The input terminal of a valve amplifier sits in a block of phenolic laminate. The circuit there works at 1 GΩ, and laminate leaks when the air is damp. I need something that keeps this one terminal off the block altogether.

Datum is the block's upper face, on the terminal's axis. The block has a Ø3 hole right through its 8.2 mm. The terminal has a knurled Ø1.8 shank, 11 long, under a Ø2.4 collar, and is pressed in from above; its lower end must stick out for a solder joint. The edge of a large hole for the valve lies 2.3 from the axis, so stay inside that. The joints at both ends are made with a hand iron. One per microphone, 300 a year.

PTFE takes up practically no water and stands a soldering iron, so the bush is turned and drilled from PTFE rod.

The body is Ø3.06 for the Ø3 hole, and the bore is Ø1.8 for the knurled shank. Both are press fits, and the soft 0.6 mm wall gives way to them without straining the laminate.

Leakage runs over surfaces too, so the bush is longer than the hole. A Ø3.6 collar, 0.5 thick, lifts the terminal's own collar off the upper face and stops the bush from going through. It keeps 0.5 mm from the valve's hole. At the bottom the bush stands out by another 0.5, tapered so that it starts easily in the hole. The shank still shows 1.8 mm below it for the joint.

The model, in CadQuery:

```python
"""Grid bush."""

import cadquery as cq

BLOCK_T = 8.2
GRID_BUSH_D = 3.06
GRID_COLLAR_D = 3.6
GRID_LIFT = 0.5
TURRET_D = 1.8

GRID_BUSH_OUTSIDE = [(GRID_BUSH_D / 2 - 0.2, -BLOCK_T - GRID_LIFT), (GRID_BUSH_D / 2, -BLOCK_T), (GRID_BUSH_D / 2, 0), (GRID_COLLAR_D / 2, 0), (GRID_COLLAR_D / 2, GRID_LIFT)]

result = (
    cq.Workplane("XZ")
    .polyline(GRID_BUSH_OUTSIDE + [(TURRET_D / 2, GRID_LIFT), (TURRET_D / 2, -BLOCK_T - GRID_LIFT)])
    .close()
    .revolve(360, (0, 0, 0), (0, 1, 0))
)
```
